Steering arm for a micro servo in a model crawler. It fits a spline of 20 teeth, 4.7 mm over the tips and 4.2 mm at the roots, 2.5 mm tall. The spline's foot is the datum, z up. In the spline's end is a pilot for a 2 × 5 mm tapping screw, whose head is 3.8 mm across and 0.8 mm high; about 4 mm of its thread should engage. The arm must come off again, for spares.

The steering link's ball stud has a 2 mm thread that cuts its own way. It goes in from above, 11 mm from the axis, or in a second hole at about 7 mm for slower steering. When a wheel jams, the link pushes with 14 N, square to the arm.

The housing below reaches z = −0.3 at 6 mm from the axis, and the car leaves 7.4 mm above the datum. Mud and water get at it. 200,000 a year.

The link's 14 N bends the arm sideways by 14 × 6.8 = 95 N·mm at the hub's edge. The plate there is 6.1 mm wide and 2.5 mm thick, so the stress is only about 6 MPa. What asks for glass-filled nylon is the thread of the stud and the fine spline, which mustn't creep loose. Moulding forms the spline directly.

The hub is 8.4 mm across and 5.5 mm tall: 2.5 mm of spline, a 0.8 mm floor for the screw to clamp, and a recess that hides its head. The screw then reaches 4.2 mm into its pilot.

The arm tapers from 6.6 to 5.2 mm, and its underside rises by 0.5 mm toward the tip, away from the housing. A bevelled pad on top, 1.4 mm high, gives the stud about 3.7 mm of thread at the outer hole. Both holes are 1.7 mm pilots, at 7.2 and 11.0 mm. The mould parts at the top of the plate, with draft both ways from there.

CAD program (FreeCAD, mm):

```python
"""Horn. Origin: the middle of the hub's underside; the arm lies along -Y."""

import math
import FreeCAD as App
import Part
from FreeCAD import Vector

DRAFT = 0.5
ROOT_R = 0.25  # inside corners
LEAD_IN, SMALL_LEAD_IN = 0.3, 0.12
HORN_SCREW_CLEAR_D = 2.2
SPLINE_TEETH, SPLINE_D, SPLINE_ROOT_D, SPLINE_H, SPLINE_PLAY = 20, 4.7, 4.2, 2.5, 0.02  # 20T micro servo spline, a push fit
HUB_D, HUB_H, HUB_R, RECESS_D = 8.4, 5.5, 0.5, 4.6
HORN_FLOOR = 0.8
ARM_HOLES, ARM_HOLE_D = (7.2, 11.0), 1.7  # pilots for a 2 mm ball stud
ARM_ROOT_W, ARM_TIP_D, ARM_TOP, ARM_ROOT_T, ARM_TIP_T = 6.6, 5.2, 2.7, 2.7, 2.2
PAD_W, PAD_H, PAD_SLANT = 4.5, 1.4, 25
SLOPE = math.tan(math.radians(DRAFT))


def polar(radius, degrees):
    return radius * math.cos(math.radians(degrees)), radius * math.sin(math.radians(degrees))


def top_edges(part):
    top = max(e.CenterOfMass.z for e in part.Edges)
    return [e for e in part.Edges if abs(e.CenterOfMass.z - top) < 1e-3]


def bottom_edges(part):
    bottom = min(e.CenterOfMass.z for e in part.Edges)
    return [e for e in part.Edges if abs(e.CenterOfMass.z - bottom) < 1e-3]


def polygon(points):
    return Part.Face(Part.makePolygon(points + points[:1]))


def lead_in(d, size, opens):
    """The chamfer at the mouth of a hole that opens upward (1) or downward (-1)."""
    return Part.makeCone(d / 2 + size, d / 2, size, Vector(0, 0, 0), Vector(0, 0, -opens))


def spline_outline(play=0.0):
    step = 360 / SPLINE_TEETH
    tooth = [(SPLINE_ROOT_D, -0.4), (SPLINE_D, -0.12), (SPLINE_D, 0.12), (SPLINE_ROOT_D, 0.4)]
    return polygon([Vector(*polar((d + play) / 2, (k + part) * step), 0) for k in range(SPLINE_TEETH) for d, part in tooth])


def arm_outline(root, tip, z):
    """Runs from the hub along -Y and ends round about the outer hole."""
    reach = ARM_HOLES[-1]
    lean = math.degrees(math.asin((root - tip) / 2 / reach))
    (x0, y0), (x1, y1) = polar(root / 2, -lean), polar(tip / 2, -lean)
    a, b = Vector(x1, y1 - reach, z), Vector(x0, y0, z)
    c, d = Vector(-x0, y0, z), Vector(-x1, y1 - reach, z)
    return Part.Wire([
        Part.LineSegment(a, b).toShape(),
        Part.LineSegment(b, c).toShape(),
        Part.LineSegment(c, d).toShape(),
        Part.Arc(d, Vector(0, -reach - tip / 2, z), a).toShape(),
    ])


def tapered_arm(root, tip, height, taper):
    """Narrows away from ARM_TOP, upward or (negative height) downward."""
    narrowing = 2 * abs(height) * math.tan(math.radians(taper))
    start = arm_outline(root, tip, ARM_TOP)
    end = arm_outline(root - narrowing, tip - narrowing, ARM_TOP + height)
    return Part.makeLoft([start, end], True, True)


length = ARM_HOLES[-1] + ARM_TIP_D / 2
arm = tapered_arm(ARM_ROOT_W, ARM_TIP_D, -ARM_ROOT_T, DRAFT)
# the underside rises toward the tip
underside = polygon([
    Vector(-ARM_ROOT_W, 0, 0),
    Vector(-ARM_ROOT_W, -length, ARM_ROOT_T - ARM_TIP_T),
    Vector(-ARM_ROOT_W, -length, 0),
]).extrude(Vector(2 * ARM_ROOT_W, 0, 0))
arm = arm.cut(underside)
arm = arm.fuse(tapered_arm(PAD_W, PAD_W, PAD_H, PAD_SLANT)).removeSplitter()

horn = polygon([
    Vector(0, 0, 0),
    Vector(HUB_D / 2 - ARM_TOP * SLOPE, 0, 0),
    Vector(HUB_D / 2, 0, ARM_TOP),
    Vector(HUB_D / 2 - (HUB_H - ARM_TOP) * SLOPE, 0, HUB_H),
    Vector(0, 0, HUB_H),
]).revolve(Vector(0, 0, 0), Vector(0, 0, 1), 360)
horn = horn.makeFillet(HUB_R, top_edges(horn) + bottom_edges(horn))
horn = horn.fuse(arm).removeSplitter()

recess_h = HUB_H - SPLINE_H - HORN_FLOOR
recess = Part.makeCylinder(RECESS_D / 2, recess_h, Vector(0, 0, HUB_H - recess_h))
recess = recess.makeFillet(ROOT_R, bottom_edges(recess))
horn = horn.cut(recess)
horn = horn.cut(spline_outline(SPLINE_PLAY).extrude(Vector(0, 0, SPLINE_H)))
horn = horn.cut(lead_in(SPLINE_ROOT_D, LEAD_IN + SMALL_LEAD_IN, -1))
horn = horn.cut(Part.makeCylinder(HORN_SCREW_CLEAR_D / 2, HUB_H))
for reach in ARM_HOLES:
    horn = horn.cut(Part.makeCylinder(ARM_HOLE_D / 2, HUB_H, Vector(0, -reach, 0)))

result = horn.removeSplitter()
Part.show(result)
```
